Rain running down an inward-opening entrance door has to be thrown clear of the threshold, whose front edge lies 6 mm ahead of the leaf's outer face. The part that does this sits on the leaf's bottom rail and the stiles beside it, together a flat oak face 776 mm wide and about 140 mm high, with its underside 4 mm above the leaf's foot. Taking x from the leaf's middle and y inwards from its outer face, the hinge axis is at x = -412.5, y = 77, and the jambs' inner corners are at x = ±392, y = 11. The part swings through between them with the leaf. It may stand out no more than 80 mm, gets sun, rain and the odd kick, and is in plain view on a premium door. Forty a year.

Oak matches the rail and moves with it. The board is routed from a blank held by its flat back, with the work tilted for the screw seats, and varnished. Glue and two 5 mm screws hold it.

It is 98 mm high and 36 mm thick at the foot. The face is an arc of 185 mm radius that thins to about 9 mm at the top, so water on it keeps running outwards. A square top edge would be level for nearly 6 mm beside the leaf, and water would stand there on the joint. So that edge falls 2.5 mm, about 15°, outwards from its back, which is the full 98 mm high. A groove 4 × 4 mm under the nose stops water creeping back. Its outer edge, where the drops fall, lies 28 mm out, 22 mm ahead of the threshold.

The length is 774 mm, just inside the leaf's outer face. The ends are bevelled 10° towards the front and the top. With square ends the front corner on the lock side would swing out to x = 392.2 as it passes the jamb's corner at 392, and catch. Bevelled, that corner clears by 6 mm and the back one by 4 mm.

The screws stand square to the curved face, 262 mm either side of the middle. Their heads are sunk 6 mm in 13 mm bores, which take bright covers.

The part in CadQuery (millimetres):

```python
"""Drip board."""

from math import radians, sqrt, tan
import cadquery as cq

LEFT, RIGHT = -1, 1  # hinge side and lock side
DRIP_L = 774
DRIP_H = 98
DRIP_FALL = 2.5  # the top edge falls so far outwards, about 15 degrees
DRIP_T = 36
DRIP_R = 185
DRIP_EDGE = 4
DRIP_BEVEL = 10
DRIP_GROOVE, DRIP_GROOVE_Y = 4, -26
DOME_X = 262
DOME_Z = 56
PLUG_D = 13
PLUG_BORE = 6
LONG_SCREW = (5, 50)


def clear_d(screw):
    return screw[0] + 0.5


def capped_holes(body, domes, points, screw, depth, ratio=2):
    """Holes for screws whose heads are sunk under domes."""
    heads = domes.workplane(offset=-PLUG_BORE)
    return (
        body.copyWorkplane(domes)
        .pushPoints(points)
        .circle(PLUG_D / 2)
        .cutBlind(-PLUG_BORE)
        .copyWorkplane(heads)
        .pushPoints(points)
        .cskHole(clear_d(screw), ratio * screw[0], 90, depth=depth)
    )


def front_y(z):
    """Where the rounded front lies at this height."""
    return DRIP_R - DRIP_T - sqrt(DRIP_R**2 - z**2)


DOMES = cq.Workplane(
    cq.Plane(
        origin=(0, front_y(DOME_Z), DOME_Z),
        xDir=(1, 0, 0),
        normal=(0, front_y(DOME_Z) - (DRIP_R - DRIP_T), DOME_Z),
    )
)

part = (
    cq.Workplane("YZ")
    .moveTo(0, 0)
    .lineTo(-DRIP_T, 0)
    .threePointArc((front_y(DOME_Z), DOME_Z), (front_y(DRIP_H - DRIP_FALL), DRIP_H - DRIP_FALL))
    .lineTo(0, DRIP_H)
    .close()
    .extrude(DRIP_L / 2, both=True)
    .edges("|X and (not >Y)")
    .fillet(DRIP_EDGE)
)

slant = tan(radians(DRIP_BEVEL))
for side in (LEFT, RIGHT):
    end = cq.Plane(origin=(side * DRIP_L / 2, 0, 0), normal=(side, -slant, slant))
    part = part.cut(cq.Workplane(end).rect(4 * DRIP_H, 4 * DRIP_H).extrude(DRIP_H))

groove = (
    cq.Workplane("XY", origin=(0, DRIP_GROOVE_Y, 0))
    .box(DRIP_L, DRIP_GROOVE, DRIP_GROOVE, centered=(True, True, False))
)
part = part.cut(groove)

result = capped_holes(part, DOMES, [(side * DOME_X, 0) for side in (LEFT, RIGHT)], LONG_SCREW, DRIP_T)
```
